We need the level plate between the lower and upper halves of a small wheeled robot; 20 a year. Datum: robot centre, x along the axle, y forward, mm.
- M3 posts: below at (±73, ±37), above at (±10, −77) and (±64, 25).
- Wheels: 64 diameter, x = 75.5 to 84.5, axle 15 below the plate. A key must reach their hubs' set screws, at x = 72.7, from above.
- Circuit board on M3 standoffs at (±28, −10) and (±28, −56); wires run just below, so no nuts.
- Grommet holes: 16 at (0, 12), 12 at (40, −51).
- An octagonal bumper ring, 178 inside flats, floats round the plate. Its guides have 2.6 high gaps for the edge. Stop it after 3 lengthwise or sideways, and limit its twist.
- On each 45° face, measured out from centre and along toward the wheel: switch, two M2 holes 6.5 apart about (78.5, 14.5); spring anchor, M2, at (72.5, 20.1) front, (72.5, −1.3) rear.

Loads: 17 N lifting, 16 N on the ring.

The guides' 2.6 mm gaps settle the thickness: 2 mm sheet leaves 0.3 mm above and below. Aluminium 5052 is laser-cut, so a complicated outline costs little more than a plain one.

The octagon is 166 mm across flats, 6 mm inside the ring. Lobes do the stopping. One on each 45° face, over the switch, stands 2.1 mm from the ring; that is 3 mm of lengthwise or sideways travel divided by √2. At 16 N on about 10 × 2 mm it sees 0.8 MPa. Wider lobes at front and rear, 3.5 mm away, back the ring's flats afterwards. Two small ones at the front limit twist.

At the plate's underside a wheel is 57 mm long, so the notches are 62 mm wide and leave 2.7 mm at each end.

The board's holes are drilled to 4.2 mm for self-clinching standoffs, which end flush underneath.

The model, in build123d:

```python
"""Middle deck."""

import math
from build123d import *

MID_AF = 166  # across flats, middle deck
DECK_CORNER = 1.5
BASE_Z, BASE_T, DECK_T = 14, 3, 2
LOWER_POST_L = 30
BASE_TOP = BASE_Z + BASE_T
MID_Z = BASE_TOP + LOWER_POST_L
LOWER_X, LOWER_Y = 73, 37
REAR_Y = -77  # the rear upper posts
REAR_POST_X, FRONT_POST_X, FRONT_POST_Y = 10, 64, 25
NOTCH_X, NOTCH_W = 70.5, 62  # wheel notches, deep enough for a key to reach the hubs' set screws
M3_CLEAR = 3.4
M2_CLOSE = 2.2
CLINCH_D = 4.2
SIGNAL_GROMMET, SIGNAL_GROMMET_AT = (16, 12, 21), (0, 12)  # hole, bore, flange
POWER_GROMMET, POWER_GROMMET_AT = (12, 8, 16), (40, -51)
RING_AF = 181
RING_T = 1.5
RING_IN = RING_AF / 2 - RING_T
RING_TRAVEL = 3  # lengthwise and sideways
STOP_AT, STOP_W, STOP_H, STOP_FLANK = 15, 12, 4, 60  # lobes of the middle deck that stop the ring, each over a switch's lever
STOP_GAP = RING_TRAVEL / math.sqrt(2)
END_STOP_W, END_STOP_GAP = 40, 3.5  # lobes that back the front and rear flats once a switch has tripped
GUIDE_SLOT = 2.6  # the middle deck's edge runs in the shoes at the rear, and between the pins at the front
SHOE_AT = -28
SHOE_HIGH = 55
SHOE_LUG_T = 2
SHOE_EYE_D, SHOE_EYE_PITCH = 2, 7  # two eyes, so that one shoe serves left and right
TWIST_STOP_W = 5  # lobes at the front that keep the ring from twisting further
PIN_D = 5
PIN_AT = -1
PIN_Z = [MID_Z + (DECK_T + s * (GUIDE_SLOT + PIN_D)) / 2 for s in (1, -1)]
SPRING_WIRE = 0.4
SPRING_L = 24
SPRING_IN = 16.5  # from the ring: the springs lie over the deck along the slanted faces, where they best keep the ring from turning
SPRING_OUT, SPRING_Z = RING_IN - SPRING_IN, SHOE_HIGH - SHOE_LUG_T / 2  # the front ones rise to this height, and so take the ring's weight off the pins
NECK_D = 2
SWITCH_OUT, SWITCH_AT, SWITCH_PITCH = 78.5, 14.5, 6.5  # it hangs under the deck, in plain holes, with its nuts on top
SWITCH_T = 4.2
DRIVE_Y = -33
DRIVE_PITCH = (56, 46)
SIDES = (1, -1)  # right, left
CORNERS = [(1, -1), (1, 1), (-1, 1), (-1, -1)]  # the slanted faces: rear right, front right, front left, rear left
REAR_RIGHT, REAR, FRONT = CORNERS[0], CORNERS[::3], CORNERS[1:3]


def slant(out, along, z=0, corner=REAR_RIGHT):
    """A point at a slanted face: out from the middle, and along the face toward the wheel."""
    return Vector(corner[0] * (out + along) / math.sqrt(2), corner[1] * (out - along) / math.sqrt(2), z)


def heading(corner):
    return math.degrees(math.atan2(corner[1], corner[0]))


def at(point, turn=0):
    return Location(Vector(point), (0, 0, turn))


def facing(point, way, across=(0, 0, 1)):
    return Location(Plane(Vector(point), x_dir=across, z_dir=way))


def spot(place, *point):
    return (place * Pos(*point)).position


def plan(points):
    return [(p.X, p.Y) for p in points]


def switch_place(corner):
    """Under the deck, its lever's tip toward a wheel. Every other switch lies on its other side, so that left and right mirror."""
    middle = at(slant(SWITCH_OUT, SWITCH_AT, MID_Z - SWITCH_T / 2, corner), heading(corner) - 90)
    return middle * Rot(0, 90 - 90 * math.prod(corner), 0) * Pos(0, 0, -SWITCH_T / 2)


def spring_place(corner):
    """From a shoe's eye or a pin's neck toward its anchor."""
    hook, z = (SHOE_AT + (SHOE_EYE_PITCH + SHOE_EYE_D) / 2, SPRING_Z) if corner in REAR else (PIN_AT - NECK_D / 2, PIN_Z[0])
    rise = (SPRING_Z - z) / (SPRING_L - 2 * SPRING_WIRE - NECK_D)
    return facing(slant(SPRING_OUT, hook - SPRING_WIRE, z, corner), slant(0, 1, rise, corner), slant(1, 0, 0, corner))


LOWER_POSTS = [(sx * LOWER_X, sy * LOWER_Y) for sx, sy in CORNERS]
UPPER_POSTS = [(s * x, y) for x, y in ((REAR_POST_X, REAR_Y), (FRONT_POST_X, FRONT_POST_Y)) for s in SIDES]
SPRINGS = [spring_place(c) for c in CORNERS]
ANCHORS = plan(spot(s, 0, 0, SPRING_L - SPRING_WIRE - NECK_D / 2) for s in SPRINGS)
SWITCHES = [switch_place(c) for c in CORNERS]
SWITCH_HOLES = plan(spot(w, s * SWITCH_PITCH / 2, 0, 0) for w in SWITCHES for s in SIDES)
RING_STOPS = [*[(at(slant(RING_IN - STOP_GAP, STOP_AT, 0, c), heading(c) - 90), STOP_W) for c in CORNERS],
              *[(at(slant(RING_IN - STOP_GAP, SHOE_AT, 0, c), heading(c) - 90), TWIST_STOP_W) for c in FRONT],
              *[(at((0, s * (RING_IN - END_STOP_GAP), 0), 90 - 90 * s), END_STOP_W) for s in SIDES]]
DRIVE_HOLES = [(sx * DRIVE_PITCH[0] / 2, DRIVE_Y + sy * DRIVE_PITCH[1] / 2) for sx, sy in CORNERS]


def deck_outline(across, notched, lobes=()):
    with BuildSketch() as outline:
        RegularPolygon(across / 2, 8, major_radius=False, rotation=22.5)
        for place, width in lobes:
            with Locations(place):
                Trapezoid(width + 2 * STOP_H / math.tan(math.radians(STOP_FLANK)), STOP_H, STOP_FLANK, align=(Align.CENTER, Align.MAX))
        Rectangle(across, 2 * across, mode=Mode.INTERSECT)
        if notched:
            with Locations(*[(s * (NOTCH_X + 10), 0) for s in SIDES]):
                Rectangle(20, NOTCH_W, mode=Mode.SUBTRACT)
        fillet(outline.vertices(), DECK_CORNER)
    return outline.sketch


with BuildPart() as deck:
    extrude(deck_outline(MID_AF, True, RING_STOPS), DECK_T)
    with BuildSketch():
        with Locations(*LOWER_POSTS, *UPPER_POSTS):
            Circle(M3_CLEAR / 2)
        with Locations(*DRIVE_HOLES):
            Circle(CLINCH_D / 2)
        with Locations(*SWITCH_HOLES, *ANCHORS):
            Circle(M2_CLOSE / 2)
        with Locations(SIGNAL_GROMMET_AT):
            Circle(SIGNAL_GROMMET[0] / 2)
        with Locations(POWER_GROMMET_AT):
            Circle(POWER_GROMMET[0] / 2)
    extrude(amount=DECK_T, mode=Mode.SUBTRACT)

result = deck.part
```
